Limit the rocking of a roller bogie with a cross-pin. The bogie has two steel cheeks, 6 thick, with inner faces 58 to each side of its middle plane. Each has an 8 mm hole, 38 below the pivot. Between the cheeks hangs the suspension arm, a 12 mm plate whose middle is 8 off the bogie's middle plane. The arm has a curved slot, 20.6 wide, on the same 38 mm radius, and your pin meets its ends when the bogie has rocked far enough.

If one roller takes the whole load of a 3 g bump, the arm pushes on the pin with 7.6 kN. The cheeks are drawn together by the pivot's own screws, so the pin may rely on them to stay in place. Mud and water. Quantity: 240 a year.

The cheeks can keep the pin if it has shoulders, so it needs no thread, clip or weld. I turn both ends of a 20 mm bright bar of C45 down to 7.8. They lie in the cheeks' holes, flush with the outside, 128 over all. The thick part is 115.6 long, 0.2 short of each cheek, so tightening the pivot never pinches it.

The full 20 mm runs through the slot with 0.6 to spare. Bending there is 7.6 kN × 53 × 69 / 122 = 228 N·m, and over 785 mm³ that is 290 MPa. The nearer end takes 4.3 kN, which gives 90 MPa in shear and about 300 in bending at the shoulder. Drawn C45 yields at about 400; mild steel would not do. The stress is high, but this is a rare load.

Only the ends are cut, in a collet, which suits 240 a year. They have 0.5 chamfers to find the holes.

The model, in OpenSCAD:

```openscad
// Bogie stop.

$fn = 96;

END_PLAY = 0.2;
CHEEK_IN = 58;
CHEEK_T = 6;
STOP_PIN_D = 20;

PIVOT_R = 3.9;
CHAMFER = 0.5;

half = CHEEK_IN + CHEEK_T;

// Half the section of the pin, as (radius, z).
rotate_extrude()
    polygon([
        [0, -half],
        [PIVOT_R - CHAMFER, -half],
        [PIVOT_R, -half + CHAMFER],
        [PIVOT_R, END_PLAY - CHEEK_IN],
        [STOP_PIN_D / 2, END_PLAY - CHEEK_IN],
        [STOP_PIN_D / 2, CHEEK_IN - END_PLAY],
        [PIVOT_R, CHEEK_IN - END_PLAY],
        [PIVOT_R, half - CHAMFER],
        [PIVOT_R - CHAMFER, half],
        [0, half]
    ]);
```
